A window stay hangs from the side of the opening in a caravan's wall, one on the left and one on the right. Distances are from the pivot's axis, which is square to that side.

- The side of the opening is 15 mm outboard. The opening's top edge is 29 mm up, with a 15 mm corner radius.
- The wall's inner face, where a blind runs, is 13 mm toward the cabin. The outer skin is 19 mm the other way.
- The stay's rod is 7.94 mm across. Its rounded end turns within 5.4 mm of the pivot on a 3 mm rivet, and swings 83° outward from hanging straight down.
- The stay's clamp head, 17 mm across, comes up to 10 mm below the pivot when shut.
- Load: 375 N along the stay, either way. This comes from a hand's 150 N at the middle of the pane's lower edge at full opening: the edge is 476 mm from the hinge, and the two stays act 95 mm from it.
- Fixing is by 4 mm countersunk wood screws, with a hand screwdriver.
- 20,000 a year for both sides together.

I make the bracket symmetrical about its middle plane, parallel to the window, so one mould in PA6-GF30 serves both sides.

A leg, 4.4 mm thick, reaches 42 mm below the pivot along the side of the opening, with 1 mm to spare. Two countersunk 4.2 mm holes are 11 and 34 mm below the pivot. When the stay hangs straight, its 375 N acts 14 mm off the leg's back, which over their 23 mm spacing pulls a screw with about 230 N. At full opening the stay pulls outward instead. That tips the leg about its long edge, 12 mm from the screws, and pulls the two with about 440 N together; the upper one also takes 375 × 34 / 23, about 550 N, sideways. In sound softwood a 4 mm screw that reaches 25 mm in holds a pull of about 4 × 25 × 10 = 1000 N, but only about 700 N sideways. So the two hold this, the upper one with little to spare, and a trial pull in the caravan's own frame must confirm it. The stay's clamp head covers the screws when the window is shut, so they are driven with it open.

At the top the leg bends into a hood over the rod's end, 11 mm above the pivot and below the opening's rounded corner. A cheek on one side of the rod and a boss on the other guide it with 0.4 mm each side and carry the rivet.

The bracket is 24 mm wide, which keeps it 1 mm short of the blind.

CAD program (FreeCAD, mm):

```python
"""Wall bracket. Hoods the rod's top. The origin is the wall pivot, x is outboard, y up; one piece serves both sides."""

import math

import FreeCAD as App
import Part
from FreeCAD import Vector

DRAFT = 1
EYE_R = 5
EYE_PLAY = 0.4
PIVOT_D = 3
WALL_GRIP = 16
RIVET_SEAT = 6
ROD_D = 7.938
LEG_OUT, LEG_T, LEG_L, HOOD_TOP, HOOD_R, CHEEK_OUT = 14, 4.4, 42, 11, 9, 8
WALL_BRACKET_D = 24
WALL_SCREW, WALL_SCREW_HEAD, WALL_SCREWS_AT = 4.2, 8, (11, 34)  # for 4 mm countersunk wood screws into the side of the opening


def rounded_outline(corners, z=0, inset=0):
    """A polygon of (x, y, radius) corners, square and anticlockwise, drawn in by the inset."""
    bends = []
    for i, (x, y, radius) in enumerate(corners):
        corner = Vector(x, y, z)
        before, after = corners[i - 1], corners[(i + 1) % len(corners)]
        back = (Vector(before[0], before[1], z) - corner).normalize()
        ahead = (Vector(after[0], after[1], z) - corner).normalize()
        turn = ahead.cross(back).z  # 1 at an outer corner, -1 at an inner one
        corner = corner + (back + ahead) * (inset * turn)
        if radius:
            radius -= inset * turn
        middle = corner + (back + ahead) * (radius * (1 - math.sqrt(0.5)))
        bends.append((corner + back * radius, middle, corner + ahead * radius))

    edges = []
    for i, (start, middle, end) in enumerate(bends):
        edges.append(Part.LineSegment(bends[i - 1][2], start).toShape())
        if corners[i][2]:
            edges.append(Part.Arc(start, middle, end).toShape())
    return Part.Wire(edges)


def drafted(corners, height):
    """The outline raised from z = 0, narrowing by half the draft on each side."""
    inset = height * math.tan(math.radians(DRAFT / 2))
    return Part.makeLoft([rounded_outline(corners), rounded_outline(corners, height, inset)], True, True)


def top_edges(shape, height):
    return [edge for edge in shape.Edges if edge.CenterOfMass.z > height - 0.01]


gap, leg_in = ROD_D / 2 + EYE_PLAY, LEG_OUT - LEG_T
hood = HOOD_TOP - LEG_T
outline = [(leg_in, -LEG_L, 1), (LEG_OUT, -LEG_L, 1), (LEG_OUT, HOOD_TOP, HOOD_R), (-CHEEK_OUT - 1, HOOD_TOP, 1.5),
           (-CHEEK_OUT - 1, hood, 1), (leg_in, hood, HOOD_R - LEG_T)]

# A cheek on one side of the rod, a boss on the other
cheek = drafted([(-CHEEK_OUT, -EYE_R, 0), (-gap, -EYE_R, 0), (-gap, hood + 1, 0), (-CHEEK_OUT, hood + 1, 0)], EYE_R)
lowest = min(top_edges(cheek, EYE_R), key=lambda edge: edge.CenterOfMass.y)
cheek = cheek.makeFillet(EYE_R - 0.5, [lowest])

leg = drafted(outline, WALL_BRACKET_D / 2)
leg = leg.makeFillet(0.7, top_edges(leg, WALL_BRACKET_D / 2))

outboard = Vector(1, 0, 0)
boss = Part.makeCylinder(EYE_R - 0.3, leg_in + 0.5 - gap, Vector(gap, 0, 0), outboard)

half = cheek.fuse(leg)
bracket = half.fuse(half.mirror(Vector(0, 0, 0), Vector(0, 0, 1))).fuse(boss).removeSplitter()

# Pivot hole, with the rivet's seat on the outboard side
bracket = bracket.cut(Part.makeCylinder(PIVOT_D / 2, 3 * LEG_OUT, Vector(-LEG_OUT, 0, 0), outboard))
bracket = bracket.cut(Part.makeCylinder(RIVET_SEAT / 2, LEG_OUT, Vector(WALL_GRIP - CHEEK_OUT, 0, 0), outboard))

# Screw holes, countersunk at 90 degrees from the inside; the tools start 1 mm clear of the leg
for at in WALL_SCREWS_AT:
    start = Vector(leg_in - 1, -at, 0)
    head_r = WALL_SCREW_HEAD / 2 + 1
    bracket = bracket.cut(Part.makeCylinder(WALL_SCREW / 2, 2 * LEG_T, start, outboard))
    bracket = bracket.cut(Part.makeCone(head_r, 0, head_r, start, outboard))

result = bracket
Part.show(result)
```
